To carry a large wheel, a crawler's stub axle must be lengthened. The part that does it also has to keep grit off the axle's seal.

Distances run outward from the hull's middle. The gear cover's face is at 43. From it a fixed round housing, 24.6 mm across, reaches 59 with the lip seal in its end. The axle shows a hexagon 10 mm across flats, with 11 mm corners, from 59.4 to 66.8, then a 9.8 mm nose to its end face at 68. That face has an M6 thread.

The wheel's hub has a recess of 54 mm, from 73 to its floor at 77. Four 4.5 mm holes for M4 screws lie on a 20 mm radius, and an M6 bolt comes through the middle.

Loads are 6 N m, and 110 N at 80 mm. It works in sewage. 600 a year.

I turn the spacer from aluminium 6061-T6, broach its hexagon and anodise it red. It is 33.5 mm long.

The inner 16 mm is a skirt, 30 mm outside and 26 mm inside. It runs round the fixed housing with 0.7 mm of room and stops 0.5 mm short of the cover, so grit has a long, narrow way to the seal.

The hexagon socket is 7.5 mm deep. In a jam 6 N m puts about 6000/(6 × 2) = 500 N on each corner, for the push stands square to a flat and acts near its end, about 2 mm from its middle. On a strip 0.6 mm wide and 6 mm long that is 140 MPa, and 6061-T6 yields at about 275, so the socket holds. The spacer then seats on the axle's end face, where the M6 bolt clamps 9 mm of its metal.

The flange is 53.97 mm across, to centre in the hub, and 7 mm thick: 4 mm fills the recess, and the whole depth takes the M4 threads. A 2 mm fillet joins it to the barrel.

The model, in build123d:

```python
"""Spacer. Lengthens a stub axle for the large wheel; its skirt runs round the cover's housing.

z runs outward from the skirt's open end, which lies 43.5 mm from the hull's middle.
"""

import math
from build123d import *

X, Y, Z = Vector(1, 0, 0), Vector(0, 1, 0), Vector(0, 0, 1)
PLAY = 0.03  # off the shaft, for a slip fit
CLEAR = {1.6: 1.8, 2: 2.2, 2.5: 2.9, 3: 3.4, 4: 4.5, 6: 6.6}
WHEEL_X = 73
HUB_RECESS = 4
SPACER_D, SPACER_X, SKIRT_D, SKIRT_L, FLANGE_D, FLANGE_T = 30, 43.5, 26, 16, 54, 7
SPACER_L = WHEEL_X + HUB_RECESS - SPACER_X
HUB_BOLTS = [(20 * math.cos(a), 20 * math.sin(a)) for a in map(math.radians, range(45, 360, 90))]
STUB_AF = 10
AXLE_END_X = 68
STUB_SEAT, STUB_PILOT_D, STUB_SOCKET_L = AXLE_END_X - SPACER_X, 10.1, 7.5


def facing(point, way, x_dir=None):
    """A place with its z along way."""
    return Location(Plane(Vector(point), x_dir or (X if abs(way.X) < 0.5 else Y), way))


def stepped(start, *steps):
    """Half section of a stepped shaft or bore along Z; each step is (diameter, where it ends)."""
    ends = [start, *(z for _, z in steps)]
    corners = [(d / 2, z) for k, (d, _) in enumerate(steps) for z in ends[k:k + 2]]
    with BuildSketch(Plane.XZ) as section:
        Polygon((0, start), *corners, (0, ends[-1]), align=None)
    return section.sketch


def rims(builder, *rings):
    """The round edges about Z with these (diameter, height)."""
    circles = builder.edges().filter_by(GeomType.CIRCLE)
    return [e for e in circles for d, z in rings if abs(2 * e.radius - d) < 1e-4 and (e.arc_center - Z * z).length < 1e-4]


def holes(points, way, d, depth, lead=0):
    with Locations(*[facing(p, way) for p in points]):
        Hole(d / 2, depth)
        if lead:
            Cone(d / 2, d / 2 + lead, lead, align=(Align.CENTER, Align.CENTER, Align.MAX), mode=Mode.SUBTRACT)


def stub_outline(af):
    with BuildSketch() as outline:
        RegularPolygon(af / 2, 6, major_radius=False)
    return outline.sketch


def spacer_blank():
    with BuildPart() as blank:
        revolve(stepped(0, (SPACER_D, SPACER_L - FLANGE_T), (FLANGE_D - PLAY, SPACER_L)))
        revolve(stepped(0, (SKIRT_D, SKIRT_L), (STUB_PILOT_D, STUB_SEAT), (CLEAR[6], SPACER_L)), mode=Mode.SUBTRACT)
        fillet(rims(blank, (SPACER_D, SPACER_L - FLANGE_T)), 2)
        chamfer(rims(blank, (SPACER_D, 0), (FLANGE_D - PLAY, SPACER_L - FLANGE_T), (FLANGE_D - PLAY, SPACER_L)), 0.5)
        chamfer(rims(blank, (STUB_PILOT_D, SKIRT_L)), 0.8)
    return blank.part


with BuildPart() as spacer:
    add(spacer_blank())
    extrude(Pos(Z=SKIRT_L) * stub_outline(STUB_AF), STUB_SOCKET_L, mode=Mode.SUBTRACT)
    holes([(x, y, SPACER_L) for x, y in HUB_BOLTS], Z, 4, FLANGE_T)

result = spacer.part
```
